A drone's arms are taken off for transport. This part draws an arm against its root and is worked by a gloved hand, with no tool. 240 are needed a year.

Distances run outward along the arm from the face where the two halves meet.
- Root half: male thread M48 × 1.5 from -9 to 0.
- Arm half: flange 45.5 mm across from 0 to 3, then a 43 mm sleeve to 36.
- A rubber ring of 1.5 mm cord lies in a groove 40.5 mm across, from 5 to 7. It should be squeezed about a tenth, so that vibration does not loosen the joint.
- The part is slid over the sleeve from behind before the arm tube is fitted, and stays captive.
- A pilot inside the joint, 30 mm long with 0.1 mm of play, only centres the arm; this part holds the faces together against all bending, up to 54 N m.
- Rain and dust; the thread runs greased.

The pilot would take bending only once the faces gaped by 45.5 × 0.1 / 30 = 0.15 mm, so the nut takes it. The flange tips about its edge and pulls hardest on the lip opposite, with 54,000 / (1.5π × 22.3²) = 23 N per mm of rim. The wall over the relief is 1.85 mm thick between the flutes, and its middle lies 2.75 mm outside that pull: 6 × 23 × 2.75 / 1.85² + 23 / 1.85 = 123 MPa, less than half the yield of 6061-T6, 276 MPa. The narrow thin strips under the flutes bend with the wall beside them. So the nut can be light: 6061-T6, turned from bar and anodised, 19 mm long and 52 mm across.

The first 9 mm carry the M48 × 1.5 thread, the full length of the root's thread. A relief of 48.3 mm behind it houses the flange. Then the bore closes to 43.2 mm, and this lip pulls on the back of the flange, bearing on a ring 0.85 mm wide.

The lip runs on for 7 mm, so it also covers the rubber ring. The gap there is (43.2 - 40.5) / 2 = 1.35 mm, which squeezes the 1.5 mm cord by a tenth.

Six flutes give gloved fingers a hold. They are only 0.7 mm deep, which leaves 1.3 mm of metal over the thread and 1.15 mm over the relief. Behind the grip band the outside steps down to 48 mm, where no thread lies beneath.

The model, in build123d:

```python
"""Ring nut. z runs outward along the arm from the nut's root end, which lies 9 mm before the face where the two halves meet."""

import math
from build123d import *

EDGE = 0.5
HIGH = (Align.CENTER, Align.CENTER, Align.MAX)
COUPLING_THREAD = 48
FLANGE_T = 3
SLEEVE_D = 43
NUT_D, NUT_NECK_D, NUT_L, NUT_BAND, NUT_THREAD_L, NUT_FLUTES, FLUTE_D, FLUTE_DEPTH = 52, 48, 19, 13.5, 9, 6, 8, 0.7


def chamfered(points):
    """A closed outline in which each point with a third number becomes a chamfer of that size."""
    out = []
    for k, (r, z, *size) in enumerate(points):
        for other in (points[k - 1], points[(k + 1) % len(points)]) if size else ():
            share = size[0] / math.dist((r, z), other[:2])
            out.append((r + (other[0] - r) * share, z + (other[1] - z) * share))
        out += [] if size else [(r, z)]
    return out


def half_section(points):
    """The sketch of a round piece, from (radius, z) points."""
    with BuildSketch(Plane.XZ) as section:
        with BuildLine():
            Polyline(chamfered(points), close=True)
        make_face()
    return section.sketch


def circle_points(diameter, count=4, start=45):
    return [(diameter / 2 * math.cos(a := math.radians(start + 360 * k / count)), diameter / 2 * math.sin(a)) for k in range(count)]


def bore(d, depth):
    """A hole down from each current location."""
    Cylinder(d / 2, depth, align=HIGH, mode=Mode.SUBTRACT)


NUT_RELIEF_D, LIP_EDGE = COUPLING_THREAD + 0.3, 0.3
NUT = [(COUPLING_THREAD / 2, 0), (NUT_D / 2, 0, EDGE), (NUT_D / 2, NUT_BAND, EDGE), (NUT_NECK_D / 2, NUT_BAND), (NUT_NECK_D / 2, NUT_L, 1),
       (SLEEVE_D / 2 + 0.1, NUT_L), (SLEEVE_D / 2 + 0.1, NUT_THREAD_L + FLANGE_T, LIP_EDGE), (NUT_RELIEF_D / 2, NUT_THREAD_L + FLANGE_T),
       (NUT_RELIEF_D / 2, NUT_THREAD_L), (COUPLING_THREAD / 2, NUT_THREAD_L)]
FLUTES = circle_points(NUT_D + FLUTE_D - 2 * FLUTE_DEPTH, NUT_FLUTES, 0)

with BuildPart() as nut:
    revolve(half_section(NUT), Axis.Z)
    with Locations([(x, y, NUT_L) for x, y in FLUTES]):
        bore(FLUTE_D, NUT_L)

result = nut.part
```
